Background: the cook lifts the regulating weight off a pressure cooker by this knob, sometimes while it is hot.

Datum: the top of the weight's core, where the knob is clamped.

- Core: 18 mm across, standing 13.0 above a shoulder that is 24.5 across. Its top edge has a 0.5 chamfer.
- An M4 pin rises 8.6 above the core on the centreline. A lock nut, 7 across flats and 5 high, goes on it and needs its full thread.
- A separate cap closes the top. It is 33 across, with a plug of 25 reaching 2.8 down, and is joined on by ultrasonic welding. Plug and seat are drawn as welded, without the melt stock of their shear joint. It has 2.8 of free height inside, above its joint.
- A socket wrench must reach the nut before the cap goes on.
- The core carries steam at up to 117 °C.
- The knob's mass counts in the regulated pressure, so keep it near 9 g and consistent.
- 100,000 pieces a year.

The knob has to insulate, stay firm on hot steel and weigh the same every time. Injection moulded PA6 with 30% glass does the last two, but it only slows the heat. The 3 mm skirt and its air gap resist about 0.02 m²K/W and the still air outside about 0.1, so round a core at 117 °C in a kitchen at 25 °C the skirt settles near 25 + 92 × 0.1 / 0.12 = 102 °C. The flare runs cooler, but it grows out of the hot floor. Twice the resistance in skirt and gap would still leave 25 + 92 × 0.1 / 0.14 = 91 °C, so a thicker skirt is no cure. The hot knob burns bare fingers, so it is meant to be lifted with a dry oven glove, and the flare gives the glove a hold. This warning goes into the cooker's instructions: "The knob on the weight can burn you. Until the cooker has cooled, lift the weight only with a dry oven glove. Never pull it off while the cooker is under pressure: steam would shoot up at your hand, and a glove does not stop it."

The nut clamps a 3 mm floor onto the core. Floor and nut take 8 mm of the pin's 8.6 mm, so the nut has its full thread. The socket below is 12.7 mm deep and stops 0.3 mm short of the shoulder, so the clamping force goes through the floor and not the skirt. Its 18.4 mm bore leaves 0.2 mm all round the core.

Outside, the knob widens from about 24 mm at the bottom to 33 mm at the top, so wet fingers pull against a flare. The inside follows, which keeps most walls near 3 mm and the mass near 9 g. The upper room is almost 24 mm wide, enough for a socket wrench, and ends in a 25 mm seat, 3 mm deep, for the cap's plug.

The model, in CadQuery:

```python
"""Knob, upright. z = 0 is its lower rim; the top of the weight's core lies at z = 12.7."""

import cadquery as cq

SHOULDER_H = 7.5
KNOB_D = 24.5
CORE_D = 18
CORE_H = 20.5
PIN_HOLE = 4.2
KNOB_TOP_D = 33
KNOB_H = 21
KNOB_FLOOR = 3
KNOB_SEAT = 25
KNOB_SOCKET = CORE_H - SHOULDER_H - 0.3

floor, core, seat = KNOB_SOCKET, CORE_D / 2 + 0.2, KNOB_SEAT / 2

outline = (
    cq.Sketch()
    .polygon([
        (core + 0.2, 0),
        (KNOB_D / 2 - 0.3, 0),
        (KNOB_D / 2, 6.5),
        (KNOB_TOP_D / 2, KNOB_H),
        (seat, KNOB_H),
        (seat, KNOB_H - 3),
        (11.9, floor + KNOB_FLOOR),
        (PIN_HOLE / 2 + 0.1, floor + KNOB_FLOOR),
        (PIN_HOLE / 2 + 0.1, floor),
        (core, floor),
        (core + 0.2, 0),
    ])
    .vertices(cq.selectors.NearestToPointSelector((KNOB_D / 2, 6.5, 0)))
    .fillet(25)
    .reset()
    .vertices(cq.selectors.NearestToPointSelector((11.9, floor + KNOB_FLOOR, 0)))
    .fillet(1)
    .reset()
    .vertices(cq.selectors.NearestToPointSelector((core, floor, 0)))
    .fillet(0.5)
    .reset()
)

knob = cq.Workplane("XZ").placeSketch(outline).revolve(360, (0, 0, 0), (0, 1, 0))

result = knob
```
